We need a foothold on the back of a sweeper bucket, where the driver climbs over it to his cab. It stands on the sloping lip by which the loader carries the bucket.

Take the line where the lip's top face meets the back wall as datum. From there the lip falls away from the wall at 25 degrees to the horizontal, for 60 mm. The wall rises from the same line, leaning 20 degrees away from the foothold, and is flat for 18 mm of height. A 5 mm upright rib on the bucket's centreline is welded to lip and wall; it reaches 60 mm out and 13 mm up, and will butt against the inside of your part in the middle, without a weld.

The loader hooks in under the lip, so stay within 75 mm out from the datum and 50 mm below it. Load: a 90 kg man in wet, muddy boots. 150 a year.

Boots need grip and mud needs a way out, so I use upright toothed edges and no closed tread. One strip of 5 mm S235 is laser cut with its teeth and bent twice into a channel 310 mm wide, open toward the wall. Mild steel takes the 5 mm inside radius.

The face is 50 mm high and its top lies 13 mm above the datum, level with the rib. At that height the foothold is about 70 mm deep. The two flanges are cut to the lip's slope and the wall's lean, and notched over the lip's edge, so they seat without packing and can be welded to both.

The teeth are half-round gullets, 7 mm deep and 22 mm apart: 13 along the face and two in each flange. The rib only butts against the face and takes no downward load from it, so the face spans 310 mm from flange to flange. With 900 N in the middle and 43 mm of height left under a gullet, it sees about 45 MPa; S235 yields at 235 MPa.

The model, in FreeCAD:

```python
"""Lip step. The origin is the bucket's heel, at the foot of the back wall; x runs toward the wall and z up.
The brief's datum, where the lip's top face meets the wall, lies at x = 160.8, z = 441.9."""

from math import cos, radians, tan
import FreeCAD as App
import Part
from FreeCAD import Vector

SHELL_T = 5
SIDE_T = 6
PLATE = 10
LEAN = 20
HEEL_R = 10
MOUNT_H = 420
LIP_W = 50
LIP_ANGLE = 45
LATCH_ANGLE = 30
HEEL_FLAT = (HEEL_R + SHELL_T) / tan(radians(45 - LEAN / 2))  # where the heel's bend ends
LATCH_H = HEEL_FLAT + PLATE * cos(radians(LATCH_ANGLE))
LIP_H = LATCH_H + MOUNT_H + SIDE_T
STEP_H = 50
STEP_R = 5
TOOTH = 22
GULLET = 7
LIP_STEP_X, LIP_STEP_W, LIP_STEP_Z, LIP_STEP_TEETH = 96, 310, 405, 13
WALL = App.Placement(Vector(0, 0, 0), App.Rotation(Vector(0, 1, 0), LEAN))  # z up the back wall, x into the bucket
LIP = App.Placement(Vector(0, 0, LIP_H), App.Rotation(Vector(0, 1, 0), -LIP_ANGLE))


def lip_step_profile():
    """The lip step from the side: it stands on the lip and against the back wall."""
    top, place = LIP_STEP_Z + STEP_H, WALL.multiply(LIP)
    corner = place.multVec(Vector(-LIP_W, 0, PLATE))
    points = [
        Vector(LIP_STEP_X, 0, LIP_STEP_Z),
        Vector(corner.x, 0, LIP_STEP_Z),
        corner,
        place.multVec(Vector(PLATE, 0, PLATE)),
        Vector(top * tan(radians(LEAN)), 0, top),
        Vector(LIP_STEP_X, 0, top),
    ]
    return Part.Face(Part.makePolygon(points + points[:1]))


def rounded_box(x, depth, width, radius):
    """A box as high as the step, its two upright edges at x rounded."""
    box = Part.makeBox(depth, width, STEP_H, Vector(x, -width / 2, LIP_STEP_Z))
    edges = [e for e in box.Edges if e.BoundBox.XMax < x + 1 and e.BoundBox.ZLength > 1]
    return box.makeFillet(radius, edges)


top, depth = LIP_STEP_Z + STEP_H, 80

# the folded plate: a back and two sides
inside = rounded_box(LIP_STEP_X + SHELL_T, depth, LIP_STEP_W - 2 * SHELL_T, STEP_R)
profile = lip_step_profile()
profile.translate(Vector(0, -LIP_STEP_W, 0))
step = (
    rounded_box(LIP_STEP_X, depth, LIP_STEP_W, STEP_R + SHELL_T)
    .cut(inside)
    .common(profile.extrude(Vector(0, 2 * LIP_STEP_W, 0)))
)

# gullets between the teeth, along the sides and along the back
side_gullets = [
    Part.makeCylinder(GULLET, 2 * LIP_STEP_W, Vector(LIP_STEP_X + TOOTH * k, -LIP_STEP_W, top), Vector(0, 1, 0))
    for k in (1, 2)
]
back_gullets = [
    Part.makeCylinder(
        GULLET,
        4 * SHELL_T,
        Vector(LIP_STEP_X - 2 * SHELL_T, TOOTH * (k - (LIP_STEP_TEETH - 1) / 2), top),
        Vector(1, 0, 0),
    )
    for k in range(LIP_STEP_TEETH)
]

result = step.cut(side_gullets + back_gullets).removeSplitter()
Part.show(result)
```
